Start button for a household robot, used with wet fingers; 50,000 a year.

It works a tactile switch on a circuit board. From the board's top face, the switch's plunger ends at 3.1 mm, moves 0.3 mm and clicks at 3.5 N. Round it, concentric, lies a foam ring with radii 6.2 and 9.2 mm, 3 mm thick when free, which is to push the button back.

The button shows through a 16.4 mm hole in a window. The window's underside is at 5.1 mm and its outer face at 6.6. Beneath it there is room for 19.2 mm diameter.

The button mustn't fall out, rattle or rest on the switch, and the finger should find it without looking.

Nothing here is heavily loaded; what matters is the stack of heights. I mould it in ABS, 16 mm across, with 0.2 mm of clearance all round in the window.

A flange of 18.4 mm stops it under the window at 5.1 mm, so it goes in from behind and can't fall out. A skirt reaches down to 2.4 mm and squeezes the foam by 0.6 mm. That preload keeps the flange against the window and stops any rattle.

The stem in the middle ends at 3.4 mm, 0.3 mm clear of the plunger, so the switch is unloaded at rest. A press takes up that gap and then the switch's own 0.3 mm: 0.6 mm in all.

The face stands 0.2 mm proud of the window with a rounded edge, enough for a fingertip to find. The inside is hollow, with a 1.4 mm top. The solid stem is 2.6 mm thick where it meets that top, nearly twice as much, so as drawn it leaves a sink mark in the middle of the face. Before the mould is cut, the stem must get a 1.4 mm hole from below, 2 mm deep, which leaves it a wall of about 0.6 mm.

The part in FreeCAD (millimetres):

```python
"""Button. Its skirt stands on the cushion, which holds its flange against the window and its stem clear of the switch.
Z points out through the window; the board's top face is at z = 61.4."""

import FreeCAD as App
import Part
from FreeCAD import Vector

CROWN = 68
BUTTON_D = 16
SWITCH_H = 3.1
BUTTON_PLAY = 0.3
CUSHION_T = 3
KEY_BOARD_TOP = 61.4


def turned(*corners, angle=360):
    """A body of revolution about Z, from corners (radius, z)."""
    points = [Vector(x, 0, z) for x, z in corners]
    face = Part.Face(Part.makePolygon(points + points[:1]))
    return face.revolve(Vector(0, 0, 0), Vector(0, 0, 1), angle)


r, stem, flange, skirt = BUTTON_D / 2, KEY_BOARD_TOP + SWITCH_H + BUTTON_PLAY, CROWN - 1.5, KEY_BOARD_TOP + 0.8 * CUSHION_T
button = turned((0, stem), (1.25, stem), (1.3, CROWN - 1.2), (r - 1.3, CROWN - 1.2), (r - 1.25, skirt), (r - 0.05, skirt), (r, flange - 1.1), (r + 1.2, flange - 1.1),
                (r + 1.2, flange), (r, flange), (r - 0.03, CROWN + 0.2), (0, CROWN + 0.2))
rim = [e for e in button.Edges if isinstance(e.Curve, Part.Circle) and e.CenterOfMass.z > CROWN + 0.1]
button = button.makeFillet(0.6, rim)

result = button
Part.show(result)
```
